This cover closes one long side of a cleanroom robot's base between end covers that start at x = ±345.3 mm from mid-length, and it must come off without tools. The end covers are held by magnets too and come off first: their bumpers reach round the corners to x = ±332 and lie on this cover's outer face, 54 to 91 mm above the floor. Measured from the floor and inward from its outer face, it can hang on two 4 mm noses at x = ±198, 199 mm high and 15 to 40 mm in, under a shelf at 201; a floor plate has its underside at 40 and its edge 6 mm in, and magnet catches of 10 kg pull from inside at x = ±242. The 150 mm drive wheel at x = 0 comes within 12 mm of the outer face and the castors beyond x = ±262 within 6 mm, while charging contacts 24 mm wide and 114 mm high in all must show at x = 149, centred 118 mm up. The shop needs 100 a year.

The magnets ask for steel, so this is 1.5 mm DC01, laser-cut, bent and powder coated. No screw shows and none has to be cleaned round.

The top flange reaches 42 mm in and lies on both noses, with 0.5 mm under the shelf. At the bottom, two flanges 25 mm deep and 110 mm wide pass under the floor plate, also with 0.5 mm, so the cover cannot jump off its noses. They stand between x = 95 and 205 on each side; elsewhere the flange is cut away, because the wheel and the castors would strike it.

The window is 34 x 128 mm and leaves 5 mm beside the contacts and 7 mm above and below. The length is 689.4 mm, for a 0.6 mm seam at each end. The bumpers lap each end by 12.7 mm, so the cover pulls straight off once both end covers are away. It weighs about 1.7 kg, well within what two 10 kg catches hold.

CAD program (CadQuery, mm):

```python
"""Side cover. y = 0 is the outer face, z = 0 the lower edge."""

import cadquery as cq

SHEET = 1.5  # the sheet's thickness, and also its inside bend radius
SEAM_X, SEAM = 345, 0.6  # where side and end covers meet, and the gap there
COVER_Z, COVER_PLAY = 38, 0.5
SHELF_Z = 201
WINDOW_X, WINDOW_Z, WINDOW_W, WINDOW_H = 149, 118, 34, 128
SIDE_LEDGE = 42
COVER_TAB = 25
SIDE_TABS = (95, 205)
NOSE_Z = SHELF_Z - COVER_PLAY - SHEET  # the covers hang on noses of the chassis, and magnets hold them in

high = NOSE_Z + SHEET - COVER_Z
bend = 2 * SHEET  # the outside bend radius
cover = (
    cq.Workplane("YZ")
    .moveTo(COVER_TAB, 0)
    .lineTo(bend, 0)
    .tangentArcPoint((0, bend), relative=False)
    .lineTo(0, high - bend)
    .tangentArcPoint((bend, high), relative=False)
    .lineTo(SIDE_LEDGE, high)
    .lineTo(SIDE_LEDGE, high - SHEET)
    .lineTo(bend, high - SHEET)
    .tangentArcPoint((SHEET, high - bend), relative=False)
    .lineTo(SHEET, bend)
    .tangentArcPoint((bend, SHEET), relative=False)
    .lineTo(COVER_TAB, SHEET)
    .close()
    .extrude(SEAM_X - SEAM / 2, both=True)
)

for x0, x1 in ((-SEAM_X, -SIDE_TABS[1]), (-SIDE_TABS[0], SIDE_TABS[0]), (SIDE_TABS[1], SEAM_X)):  # room for wheel and castors
    cover = cover.cut(
        cq.Workplane("XY", origin=(x0, 0, 0)).box(x1 - x0, COVER_TAB, 2 * SHEET, centered=False)
    )

window = (
    cq.Workplane("XZ", origin=(WINDOW_X, 0, WINDOW_Z - COVER_Z))
    .rect(WINDOW_W, WINDOW_H)
    .extrude(-SHEET)
    .edges("|Y")
    .fillet(2)
)

result = cover.cut(window)
```
